This part joins one side of a mower's deck to its two lift arms. Datum: the front pin's centre; sizes are rearward, then up.
- 16 mm pins at 0 and 274 mm, level with each other.
- Deck top, 3 mm steel, 150.5 mm below. It may be slotted and welded.
- Two 30 mm square tubes lie across the deck and end against this part, centred at −52 and 218 mm.
- As the deck rises and falls, a fixed 30 mm washer passes in this part's plane. Its centre stays between 114 and 136 mm, and from 59 below to 82 above. Another passes 274 mm further forward.
- Load: the deck's 800 N; on a 45 degree bank, 566 N of it acts sideways on one side's pins.
- Rain and spilt fuel must drain across the deck.
- 800 a year.

A full plate between the pins would hit the washer, so I cut two legs joined by a strip only 30 mm high, which stays 47 mm below the washer's lowest position. One plate for both pins fixes their spacing.

The legs lean forward, so that their 100 mm feet meet the ends of the cross tubes, where the load comes in. Sideways load governs: 283 N a leg × 150.5 mm = 42.6 N m at the foot. In 6 mm S235 that is 71 MPa.

The plate is laser cut. Two tabs, 30 mm long, drop into slots in the deck and locate it for welding. A notch 30 mm long and 8 mm high between them lets water and fuel through. Each 16 mm hole has 12 mm of steel round it, and is reamed after the deck is welded, because the welding pulls the plates.

CAD program (CadQuery, mm):

```python
"""Hanger. One plate for both pins of a side, located in the deck by two tabs; its origin is the middle of the front pin's hole."""

from math import cos, radians, sin
import cadquery as cq

PIVOT_Y, PIVOT_Z, ARM, ARM_ANGLE = (-380, -106), 340, 160, 11
LINK_T = 6
HANGER_PIN_D = 16
HANGER_FOOT, HANGER_TAB, HANGER_DRAIN = (-105, -5), 30, (30, 8)
DECK_T = 3
DECK_TOP = 220
DECK_TUBE = 30


def polar(r, angle, about=(0, 0)):
    return about[0] + r * cos(radians(angle)), about[1] + r * sin(radians(angle))


PIVOTS = [(y, PIVOT_Z) for y in PIVOT_Y]
HANGER_PINS = [polar(ARM, ARM_ANGLE, p) for p in PIVOTS]
PIVOT_SPAN = PIVOT_Y[1] - PIVOT_Y[0]
HANGER_TABS = [k * PIVOT_SPAN + sum(HANGER_FOOT) / 2 for k in (0, 1)]  # from the front pin

foot, (heel, toe), pins = DECK_TOP - HANGER_PINS[0][1], HANGER_FOOT, [(0, 0), (PIVOT_SPAN, 0)]

leg = (
    cq.Workplane("YZ")
    .polyline([(heel, foot), (toe, foot), polar(20, -9), polar(20, 148)])
    .close()
    .extrude(LINK_T)
    .union(cq.Workplane("YZ").circle(20).extrude(LINK_T))
)
rail = (
    cq.Workplane("YZ")
    .center(toe, foot)
    .rect(PIVOT_SPAN, DECK_TUBE, centered=False)
    .extrude(LINK_T)
)
tabs = (
    cq.Workplane("YZ")
    .pushPoints([(y, foot) for y in HANGER_TABS])
    .rect(HANGER_TAB, 2 * DECK_T)
    .extrude(LINK_T)
)
# rain and spilt fuel run off here
drain = (
    cq.Workplane("YZ")
    .center(sum(HANGER_TABS) / 2, foot)
    .slot2D(HANGER_DRAIN[0], 2 * HANGER_DRAIN[1])
    .extrude(LINK_T)
)
holes = cq.Workplane("YZ").pushPoints(pins).circle(HANGER_PIN_D / 2).extrude(LINK_T)

result = (
    leg.union(rail)
    .union(leg.translate((0, PIVOT_SPAN, 0)))
    .union(tabs)
    .cut(drain)
    .cut(holes)
)
```
